- Job: one of two cross members that carry the battery tray of an electric trolley.
- Spans between two skirt walls, 550.2 apart inside. Datum: mid-span, and the skirt's lower edge.
- The tray, 355 wide with walls 60 high, hangs between the pair; its floor is 3 above the datum edge.
- Each member takes half of two 33 kg batteries, about 325 N, with jolts on top.
- An M8 tie rod comes straight down at mid-span and pulls the battery clamp tight from below.
- A castor frame rises underneath to 26 above the datum edge, with its side bars 200 from mid-span.
- An M18 proximity sensor, range 8 mm, must look down on one of those bars, at −200, from one of the two members.
- Humid air. 400 a year.

A square tube gives a flat side for the tray's weld and flat faces for the nuts. I saw it from 38.1 × 1.9 mild steel tube, 550 long, which leaves 0.1 at each skirt wall.

The load is small. With 325 N spread over the tray's width the moment at mid-span is 30 N m. The section there, less the tie rod's holes, has about 2,460 mm³, so it sees 12 MPa and has ample room for jolts.

A 9 mm hole goes through top and bottom at mid-span for the tie rod. An 18.5 hole at −200 takes the sensor, whose thread then clamps between two nuts on the tube's faces. It leaves 9.8 of wall on each side. Only one tube of the pair needs that hole, but I drill both alike, so there is one jig and no wrong tube to fit. The whole weldment is powder coated.

CAD program (CadQuery, mm):

```python
"""Bay tube. x runs along it from mid-span; z = 0 is its axis, 54 above the skirt's lower edge."""

import cadquery as cq

CROSS = 38.1
CROSS_WALL = 1.9
CROSS_L = 550
CASTOR_SENSOR_Y = -200
SENSOR_HOLE = 18.5


def box_tube(w, h, wall, start, end, plane="YZ"):
    """Rectangular tube from start to end along the plane's normal."""
    base = cq.Workplane(plane).workplane(offset=start)
    outer = base.rect(w, h).extrude(end - start).edges("|X").fillet(1.5 * wall)
    inner = (
        base.rect(w - 2 * wall, h - 2 * wall)
        .extrude(end - start)
        .edges("|X")
        .fillet(0.5 * wall)
    )
    return outer.cut(inner)


def make_bay_tube():
    return (
        box_tube(CROSS, CROSS, CROSS_WALL, -CROSS_L / 2, CROSS_L / 2)
        .copyWorkplane(cq.Workplane("XY", origin=(0, 0, CROSS / 2)))
        .pushPoints([(0, 0)])
        .hole(9)  # tie rod
        .pushPoints([(CASTOR_SENSOR_Y, 0)])
        .hole(SENSOR_HOLE)
    )


result = make_bay_tube()
```
